A solar toy's gearbox steps its motor down between two parallel shafts 9.55 mm apart. This part, 100,000 a year, turns freely on one of them and passes the drive on.
- Shaft: steel, round, 2.5 mm. Axial places below run from the face of a flange on it.
- Input: a 10-tooth pinion on the other shaft, from 2.95 to 4.9 mm.
- Output: a 36-tooth wheel on the other shaft, from 0.45 to 1.95 mm; its 3.6 mm hub ends at 2.8.
- A collar on the other shaft limits end movement at 4.9 mm.
- Teeth: module 0.4, 20°; pinions shifted +0.25, wheels -0.25.
- Duty: 460 rpm, up to 1.8 mN m when stalled, with no grease.

The shafts stand 0.05 mm closer than 48 teeth of module 0.4 would put them, so the 10-tooth pinion asks for a 38-tooth wheel and the 36-tooth wheel for a 12-tooth pinion. I mould both as one piece in acetal, which runs dry on steel and needs no joint between the two sets of teeth.

The bore is 2.6 mm, for 0.1 of play. Under the pinion's tooth roots that leaves 0.7 mm of wall; ten teeth would have left 0.3. The wheel is 1.5 mm wide and starts clear of the neighbour's hub. The pinion is 3.1 long and overlaps its wheel at both sides, so end float never narrows the mesh. Over its whole 4.6 mm the gear has 0.3 of float.

Stalled, the pinion's teeth carry 1.8 / 2.4 = 0.75 N, about 4 MPa at a form factor of 0.3.

The model, in FreeCAD:

```python
"""Second gear."""

import FreeCAD as App
import Part
from FreeCAD import Vector
from math import acos, cos, pi, radians, sin, tan

LEAD = 0.3
JOURNAL_PLAY = 0.1
MODULE, PRESSURE, SHIFT, BACKLASH = 0.4, 20, 0.25, 0.1  # the backlash comes off the wheels
AXLE_WHEEL_T = 38
AXLE_PINION_T = 12
GEAR_W = 1.5
THIRD_Z = -4.6
SECOND_Z = -1.8
OVERHANG = 0.3
AXLE_D = 2.5
AXLE_BORE_D = AXLE_D + JOURNAL_PLAY


def turned(*outline):
    """The solid that an outline of (radius, z) sweeps about Z."""
    points = [Vector(r, 0, z) for r, z in outline]
    face = Part.Face(Part.makePolygon(points + points[:1]))
    return face.revolve(Vector(0, 0, 0), Vector(0, 0, 1), 360)


def bore(d, mouth, floor, lead=LEAD):
    """A cored hole along Z, d across at its mouth, with a lead-in there."""
    return turned((0, mouth), (d / 2 + lead, mouth), (d / 2, mouth + lead), (d / 2, floor), (0, floor))


def involute(angle):
    return tan(angle) - angle


def half_tooth(teeth, shift, r):
    """Half the angle that a tooth fills at radius r."""
    pitch, alpha = MODULE * teeth / 2, radians(PRESSURE)
    thick = MODULE * (pi / 2 + 2 * shift * tan(alpha)) - (BACKLASH if shift < 0 else 0)
    return thick / (2 * pitch) + involute(alpha) - involute(acos(min(1, pitch * cos(alpha) / r)))


def gear_outline(teeth, shift):
    """Involute teeth, one of them on +X."""
    pitch = MODULE * teeth / 2
    root, tip = pitch - MODULE * (1.25 - shift), pitch + MODULE * (1 + shift)
    start = pitch * cos(radians(PRESSURE))
    middle = (start + tip) / 2

    def at(r, way, tooth):
        angle = 2 * pi * tooth / teeth + way * half_tooth(teeth, shift, r)
        return Vector(r * cos(angle), r * sin(angle), 0)

    edges = []
    for tooth in range(teeth):
        edges += [
            Part.LineSegment(at(root, -1, tooth), at(start, -1, tooth)).toShape(),
            Part.Arc(*[at(r, -1, tooth) for r in (start, middle, tip)]).toShape(),
            Part.LineSegment(at(tip, -1, tooth), at(tip, 1, tooth)).toShape(),
            Part.Arc(*[at(r, 1, tooth) for r in (tip, middle, start)]).toShape(),
            Part.LineSegment(at(start, 1, tooth), at(root, 1, tooth)).toShape(),
            Part.LineSegment(at(root, 1, tooth), at(root, -1, (tooth + 1) % teeth)).toShape(),
        ]
    return Part.Face(Part.Wire(edges))


def teeth_between(teeth, shift, start, end):
    outline = gear_outline(teeth, shift).translated(Vector(0, 0, start))
    return outline.extrude(Vector(0, 0, end - start))


def make_second_gear():
    """Loose on the axle's round journal. The flange's face, from which the brief measures, is at z = -5.05; the gear lies on its +Z side."""
    wheel = teeth_between(AXLE_WHEEL_T, -SHIFT, SECOND_Z, SECOND_Z + GEAR_W)
    pinion = teeth_between(AXLE_PINION_T, SHIFT, THIRD_Z - OVERHANG, SECOND_Z)
    gear = wheel.fuse(pinion)
    return gear.cut(bore(AXLE_BORE_D, THIRD_Z - OVERHANG, SECOND_Z + GEAR_W))


result = make_second_gear()
Part.show(result)
```
